The moving handle of a one-hand pipe cutter turns 30° on a 5.9 mm pin through two body ears that are 13.2 mm thick together. Taking that pin as datum, with x along the handle and y towards the fixed handle, it carries a pawl 13.2 mm wide on a second 5.9 mm pin at (16.5, 8.5), and at (139, 27) a 4 mm pin for a carrying latch that folds away inside it. Both larger pins have 7.2 mm heads. Three springs, round the main pin, the pawl's pin and the latch's pin, each rest a leg on the handle: they open it, press the pawl to the blade's teeth and keep the latch folded. A hand force of 300 N, 110 mm out, becomes up to 2,550 N on the pawl and about 2,250 N on the main pin. The handle must stop against the body at both ends of its swing. It is gripped bare-handed on dusty, damp sites, may be at most 35 mm thick, and must be light; 60,000 are needed a year.

A channel open towards the fixed handle does three jobs: its cheeks form the fork over the ears, it houses the pawl, and the latch folds into it. One sliding core can form it, so the lever is die cast in A380 aluminium, powder coated, and only then drilled and reamed through both walls in line, as the coat would fill the 0.1 mm play of the larger pins.

The lever is 22 mm wide with cheeks 3 to 4 mm thick. The pawl's pin puts 1,275 N on each, and under its head the front cheek is 3.2 mm thick: 1,275 / (6 × 3.2) = 66 MPa mean bearing, against a yield of 160. The edges of the holes see more and are the place to load-test. Pads beside the pawl narrow the channel to about 14 mm, so that the pawl can't wander.

The nose ahead of the pin makes the open stop and the top of the front edge the shut one. The pin heads sink 0.8 mm into the cheek. The palm side is rounded with 4.5 mm, and a notch in the rim near the tail leaves room for the latch's thumb tabs. A rib across the channel, just ahead of the latch's pin, holds the leg of the latch's spring; the legs of the other two springs rest on the channel's floor.

CAD program (FreeCAD, mm):

```python
"""Lever."""

from math import cos, radians, tan
import FreeCAD as App
import Part
from FreeCAD import Vector

DRAFT = 1.5
RIM = 11.5
PIN_D = 6
HEAD_D = 7.2
HEAD_SUNK = 0.8
LATCH_PIN_HOLE = 3.99
LATCH_SINK = 4.8
LEVER_HALF, RIM_Y, GRIP_ROUND = 11, 32, 4.5
PAWL_AT, LATCH_AT = (16.5, 8.5), (139, 27)
LEVER_TOP = [(-11.75, -10.6, 1), (-10.15, -4.3, 0.7), (-8.6, -3.2, 0.5), (-7, 5.5, 8), (7.2, 9.3, 4), (6.75, 22.5, 10), (8.15, RIM_Y, 2), (122.5, RIM_Y, 1.5), (122.7, 24.6, 1.5),
             (131.6, 24.6, 1.5), (131.6, RIM_Y, 1), (153.8, RIM_Y, 0.8)]
LEVER_BOTTOM = [(153.3, 40), (153.3, 26, 20), (150.8, 10.3, 7), (80, 18.2, 130), (44, 11, 70), (-8, -19), (-20, -19), (-20, 40)]
LEVER_FLOOR = [(12, -4.4, 0.8), (43.2, 13.4, 72), (80, 20.7, 132), (148.6, 13, 4.5), (152, 40, 0)]
CHANNEL, PAD = 8, 6.9  # half widths at the rim and beside the pawl


def corner_data(corners):
    """Point, radius and the directions of the sides before and after, for each corner."""
    points = [Vector(c[0], c[1], 0) for c in corners]
    data = []
    for i, (c, p) in enumerate(zip(corners, points)):
        before = (p - points[i - 1]).normalize()
        after = (points[(i + 1) % len(points)] - p).normalize()
        data.append((p, c[2] if len(c) > 2 else 0, before, after))
    return data


def profile(corners, z=0):
    """A closed outline with rounded corners; the first corner is sharp."""
    lift = Vector(0, 0, z)
    first = Vector(corners[0][0], corners[0][1], z)
    last = first
    edges = []
    for p, r, before, after in corner_data(corners)[1:]:
        half = before.getAngle(after) / 2
        start = p - before * (r * tan(half)) + lift
        edges.append(Part.makeLine(last, start))
        last = start
        if r:
            middle = p + (after - before).normalize() * (r / cos(half) - r) + lift
            end = p + after * (r * tan(half)) + lift
            edges.append(Part.Arc(start, middle, end).toShape())
            last = end
    edges.append(Part.makeLine(last, first))
    return Part.Wire(edges)


def inset(corners, d):
    """Clockwise corners with each side moved in by d and the rounds kept concentric."""
    moved = []
    for p, r, before, after in corner_data(corners):
        n1 = Vector(before.y, -before.x, 0)
        n2 = Vector(after.y, -after.x, 0)
        q = p + (n1 + n2) * (d / (1 + n1.dot(n2)))
        convex = before.cross(after).z < 0
        moved.append((q.x, q.y, (r - d if convex else r + d) if r else 0))
    return moved


def drafted(corners, z0, z1, angle=DRAFT):
    """A prism that narrows from z0 to z1."""
    narrow = inset(corners, abs(z1 - z0) * tan(radians(angle)))
    return Part.makeLoft([profile(corners, z0), profile(narrow, z1)], True, True)


def rounded(prism, radius):
    top = max(prism.Faces, key=lambda f: f.CenterOfMass.z)
    return prism.makeFillet(radius, top.Edges)


def sink(d, at, z0, z1, angle):
    """A round recess that narrows from z0 down to z1."""
    depth = z0 - z1
    return Part.makeCone(d / 2 - depth * tan(radians(angle)), d / 2, depth, Vector(*at, z1), Vector(0, 0, 1))


def rectangle(x0, x1, y0, y1):
    return [(x0, y0), (x0, y1), (x1, y1), (x1, y0)]


def lever_outside():
    nose = [(160, RIM_Y), (160, 0), (26, 0), (6, -10.6, 30)] + LEVER_TOP[:-1]
    side = rounded(drafted(nose, 0, LEVER_HALF), 0.6).common(
        rounded(drafted(LEVER_BOTTOM, 0, LEVER_HALF), GRIP_ROUND))
    lever = side.fuse(side.mirror(Vector(0, 0, 0), Vector(0, 0, 1)))
    for at in ((0, 0), PAWL_AT):
        lever = lever.cut(sink(HEAD_D + 0.9, at, LEVER_HALF + 0.5, LEVER_HALF - HEAD_SUNK, 10))
    return lever


def upright(corners, y0, y1, angle):
    """A prism along y, of a face drawn in x and z, that narrows from y0 to y1."""
    return drafted(corners, y0, y1, angle).rotated(Vector(0, 0, 0), Vector(1, 0, 0), -90)


def lever_channel():
    """The room inside the lever, open at the top and between the cheeks of the fork."""
    top = LEVER_FLOOR[-1][1]
    half = CHANNEL + (top - RIM_Y) * tan(radians(DRAFT))
    outline = profile([(-20, top), (-18, -20), (10.5, -20)] + LEVER_FLOOR, -LEVER_HALF)
    room = Part.Face(outline).extrude(Vector(0, 0, 2 * LEVER_HALF))
    room = room.common(upright(rectangle(-30, 160, -half, half), top, -25, DRAFT))
    edges = [e for e in room.Edges
             if abs(e.CenterOfMass.z) > 5 and e.BoundBox.XMin > LEVER_FLOOR[0][0] and e.CenterOfMass.y < top - 1]
    room = room.makeFillet(1.2, edges)
    x, y = PAWL_AT
    pad = upright([(x - 5, 12), (x + 5, 12), (x + 5, PAD - 0.35, 1.2), (x - 5, PAD - 0.35, 1.2)], -8, y + 5, DRAFT)
    room = room.cut(pad).cut(pad.rotated(Vector(x, 0, 0), Vector(0, 1, 0), 180))
    x, y = LATCH_AT
    return room.cut(upright(rectangle(x - 5.3, x - 2.6, -12, 12), 10, y - 6, 2))


pins = [Part.makeCylinder(PIN_D / 2, 2 * RIM, Vector(*at, -RIM)) for at in ((0, 0), PAWL_AT)]
latch_pin = Part.makeCylinder(LATCH_PIN_HOLE / 2, 2 * RIM, Vector(*LATCH_AT, -RIM))

result = lever_outside().cut(lever_channel())
for pin in pins:
    result = result.cut(pin)
result = result.cut(latch_pin)
result = result.cut(sink(LATCH_SINK, LATCH_AT, LEVER_HALF, LEVER_HALF - 1, 45))
Part.show(result)
```
